Inside a drone's closed nose, a second level is needed above the power board for four control modules. Datum: the centre of four M3 pillars that support it at x ±77, y ±31 (x sideways, y forward, mm). The modules weigh 0.24 kg together and are held by foam tape: 78 x 52 mm at (0, 2), 44 x 44 at (±64, 0) and 70 x 20 at (0, 52). Six more M3 pillars stand on it and hold the lid down against its seal, at (±49, 60), (±98, 23) and (±95, −26). Leads rise from below near y = −34, in the middle and on the right. The bay's walls leave x ±112, y −47 to 76, with the front corners drawing in to x ±100 at y 67. It is dry but vibrates. 400 a year.

The modules only need a flat, stiff surface with holes in the right places, so I laser cut it from 2 mm 5052 sheet, with no bends and no tool to pay for at 400 a year. It is tumbled to take the edges off, since leads pass through it, and anodised.

The outline is 210 mm wide and tapers at the front to follow the bay's corners, with 5 mm radii. Ten 3.4 mm holes take the four pillars below and the six above. The outer pairs above stand close to the lower ones, which keeps the lid's pull from bending the sheet much.

Three slots, each 14 mm wide, lie behind the modules at y = −34. The middle one is 22 mm long and the side ones 42 mm, and the leads come up through the middle and right ones straight to the modules' rear sockets. The left one is spare, and lets the tray go in either way up.

CAD program (build123d, mm):

```python
"""Electronics tray. Here -y is forward, and the centre of the four lower pillars is at (0, -233); the underside lies on z = 0."""

from build123d import *

SIDES = (1, -1)
BEAM_W = 30
FRONT_Y = -167
NOSE_BACK = FRONT_Y - BEAM_W / 2
BOARD_Y = -233
BOARD_HOLES = [(sx * 77, sy * 31) for sx in SIDES for sy in SIDES]
TRAY_T = 2
CANOPY_SCREWS = [(s * x, y, h) for x, y, h in ((49, -293, 20), (98, -256, 30), (95, -207, 50)) for s in SIDES]  # with their standoffs' heights
CLEAR = {3: 3.4, 4: 4.5, 5: 5.5, 6: 6.6}


def both(half):
    """An outline from its half on the +x side."""
    return [*half, *((-x, y) for x, y in reversed(half) if x)]


def outline(points):
    """The corners of a polygon, anticlockwise."""
    area = sum(a[0] * b[1] - b[0] * a[1] for a, b in zip(points, [*points[1:], points[0]]))
    return list(points) if area > 0 else list(points)[::-1]


TRAY_WAYS, TRAY_WAY_Y = [(0, 22), (52, 42), (-52, 42)], -199  # the middle and the length of each slot for leads

with BuildPart() as tray:
    with BuildSketch() as flat:
        Polygon(*outline(both([(58, -300), (105, -272), (105, NOSE_BACK - 6)])), align=None)
        fillet(flat.vertices(), 5)
        with Locations(*((x, y) for x, y, _ in CANOPY_SCREWS), *((x, BOARD_Y + y) for x, y in BOARD_HOLES)):
            Circle(CLEAR[3] / 2, mode=Mode.SUBTRACT)
        for x, length in TRAY_WAYS:
            with Locations((x, TRAY_WAY_Y)):
                SlotOverall(length, 14, mode=Mode.SUBTRACT)
    extrude(amount=TRAY_T)

result = tray.part
```
